Inside a wire crawler, two upright cross pieces stand between the frame's side plates and carry the lifting handle above. One of them also holds a gearmotor. Both should be one design.

Datum is the axis of a level screw that runs from side plate to side plate. These plates' inner faces are 58 mm apart. The handle's flat underside is 47 mm above the datum. The crawler's cover has its roof at 22 mm, and the opening there should stay small.

The motor is 25 mm across, with a 7 mm pilot and two M3 threads 17 mm apart, level. Its axis meets the datum square, and its face is 23 mm from it. Gears fill the first 15.5 mm.

The handle lifts 100 N, or 300 N in a jolt, and takes up to 105 N of push along the motor's axis, shared by both pieces. 24 a year.

Between gears and motor face there are 7.5 mm. I take a 6 mm plate, which leaves 1.5 mm beside the gears. Screw heads don't fit there, so the motor's two are sunk 3 mm into the gear side. That calls for milling, in 6061-T6, anodised.

The lower part is 58 mm wide and 30 mm high and fills the space between the side plates. Two M3 threads in each side edge, 20 mm apart, hold it square.

Above that it narrows to a neck 24 mm wide, so the cover needs only a small slot. Two M3 threads in the neck's top edge take the handle.

Lifting hardly loads the neck. Pushing bends it the thin way: half of 105 N at 32 mm gives 1,680 / 144 mm³ = 12 MPa.

The 7.2 mm hole centres the motor's pilot. In the piece without a motor the holes stay empty.

CAD program (build123d, mm):

```python
"""Clamp bridge. X runs along the level screw and Y up; z = 0 is the motor's face, 23 from the screw's axis, and Z looks toward the gears."""

from functools import cache
from build123d import *

X, Y, Z, ORIGIN = Vector(1, 0, 0), Vector(0, 1, 0), Vector(0, 0, 1), Vector(0, 0, 0)
SIDES = (1, -1)
PITCH = {2.5: 0.45, 3: 0.5, 4: 0.7, 5: 0.8}
CLEAR = {2.5: 2.9, 3: 3.4, 4: 4.5, 5: 5.5}
BRIDGE_T = 6
BRIDGE_UP = 15
BRIDGE_DOWN = 15
BRIDGE_SCREWS_V = (-10, 10)
BRIDGE_TOP_SCREW = 7
SMALL_MOTOR_HOLES = 17
CHEEK_X = 29
CLAMP_Z = 100
HANDLE_Z = 147
HANDLE_NECK = 24


def at(origin=ORIGIN, z=Z, x=None):
    """A place: its origin, and the ways of its Z and X."""
    return Plane(origin, x_dir=x, z_dir=z).location


def boss(start, way, d, length, mode=Mode.ADD):
    with Locations(at(start, way)):
        Cylinder(d / 2, length, align=(Align.CENTER, Align.CENTER, Align.MIN), mode=mode)


def bore(start, way, d, length):
    boss(start, way, d, length, Mode.SUBTRACT)


def tapped(start, way, d, depth):
    """A blind thread, and the core hole that runs on under it."""
    bore(start, way, d, depth)
    bore(start, way, d - PITCH[d], depth + 2 * PITCH[d])


def outline(points, radius=0, plane=Plane.XY):
    """A sketch through corners (u, v) or (u, v, radius)."""
    corners = [p[:2] for p in points]
    if sum(a[0] * b[1] - a[1] * b[0] for a, b in zip(corners, corners[1:] + corners[:1])) < 0:
        corners.reverse()
    with BuildSketch() as sketch:
        Polygon(*corners, align=None)
        for u, v, *own in points:
            if r := own[0] if own else radius:
                fillet(sketch.vertices().sort_by_distance((u, v, 0))[0], r)
    return plane * sketch.sketch


def mirrored(half):
    """The corners of a symmetric outline, from those of its right half."""
    return half + [(-p[0], *p[1:]) for p in reversed(half)]


def bridge(top, neck):
    """Carries a screw set's motor; a neck, if it has one, carries the crawler's handle."""
    with BuildPart() as part:
        rise = [(CHEEK_X, BRIDGE_UP, 1), (HANDLE_NECK / 2, BRIDGE_UP, 4), (HANDLE_NECK / 2, top, 1)] if neck else [(CHEEK_X, top, 1)]
        extrude(outline(mirrored([(CHEEK_X, -BRIDGE_DOWN, 1), *rise])), BRIDGE_T)
        bore(ORIGIN, Z, 7.2, BRIDGE_T)
        for s in SIDES:
            bore((s * SMALL_MOTOR_HOLES / 2, 0, 0), Z, CLEAR[3], BRIDGE_T)
            bore((s * SMALL_MOTOR_HOLES / 2, 0, BRIDGE_T), -Z, 6, 3)
            tapped((s * BRIDGE_TOP_SCREW, top, BRIDGE_T / 2), -Y, 3, 8)
            for v in BRIDGE_SCREWS_V if neck else ():
                tapped((s * CHEEK_X, v, BRIDGE_T / 2), X * -s, 3, 7.5)
    return part.part


@cache
def make_clamp_bridge():
    return bridge(HANDLE_Z - CLAMP_Z, True)


result = make_clamp_bridge()
```
